- Holds the ware above boiling water in an upright steriliser and lets the steam through.
- Chamber bore: 400 mm. The plate is lowered from above and lifted out for cleaning, without a tool.
- It lies on six round studs, 60° apart, which reach in from the bore to radius 186.
- Above it stands either a stack of two baskets on a wire ring of 195 mm radius, 22 kg in all, or one vessel of 14 kg on a base 250 mm across.
- 4.5 kW of heaters boil the water below. A level electrode near the middle ends 33 mm under the plate.
- Dropped caps and tubes of 8 mm and more must not fall through.
- Steam at 134 °C, distilled water. 600 a year.

A flat 304 disc, laser-cut with all its holes, is strong enough, and has a cup welded under the middle one. At 396 mm across it has 2 mm of play in the bore, yet can't slip off studs that reach in to radius 186.

The baskets' ring bears over the studs, so the single vessel governs. Treated as a solid 2 mm disc held at the studs' ends, the plate sees about 24 MPa, or 34 across the 14 mm left between holes.

The holes are 6 mm, finer than the smallest cap or tube to be held, in staggered rows at 20 mm pitch within radius 172. Some 265 of them give about 7,500 mm². At atmospheric pressure 4.5 kW makes about 3.3 L/s of steam, which passes at only about 0.4 m/s. The middle hole is opened to 20 mm to take a finger for lifting. Left open below, it would let a small tube fall through, as the hole is 12 mm wider than the smallest to be held. So a cup of 1 mm 304 is welded under this hole, 50 mm across and 20 mm deep inside, with seven 6 mm holes in its floor. Its wall stands clear of the plate's steam holes. The cup catches what drops, leaves room to hook a finger under the plate, and ends 12 mm above the level electrode.

The model, in CadQuery:

```python
"""Load plate."""

from math import hypot, sqrt
import cadquery as cq

RACK_D = 396
RACK_T = 2
SIEVE_HOLE = 6
SIEVE_R = 172
RACK_PITCH = 20
FINGER_HOLE = 20
CUP_D = 50  # inside; the cup catches what drops through the finger hole
CUP_DEPTH = 20  # inside; room to hook a finger under the plate
CUP_T = 1


def sieve(pitch):
    """Steam holes in staggered rows, too fine for tubes, caps and tips."""
    n = int(SIEVE_R / pitch) + 2
    grid = [(pitch * (i + j % 2 / 2), pitch * j * sqrt(3) / 2) for i in range(-n, n + 1) for j in range(-n, n + 1)]
    return [at for at in grid if hypot(*at) < SIEVE_R]


cup = (
    cq.Workplane("XY", origin=(0, 0, -RACK_T))
    .circle(CUP_D / 2 + CUP_T)
    .extrude(-CUP_DEPTH - CUP_T)
    .cut(cq.Workplane("XY", origin=(0, 0, -RACK_T)).circle(CUP_D / 2).extrude(-CUP_DEPTH))
)


plate = (
    cq.Workplane("XY")
    .circle(RACK_D / 2)
    .circle(FINGER_HOLE / 2)
    .extrude(-RACK_T)
    .union(cup)  # welded on
    .pushPoints(sieve(RACK_PITCH))
    .circle(SIEVE_HOLE / 2)
    .cutBlind(-RACK_T - CUP_DEPTH - CUP_T)  # the middle seven also pierce the cup's floor
)

result = plate
```
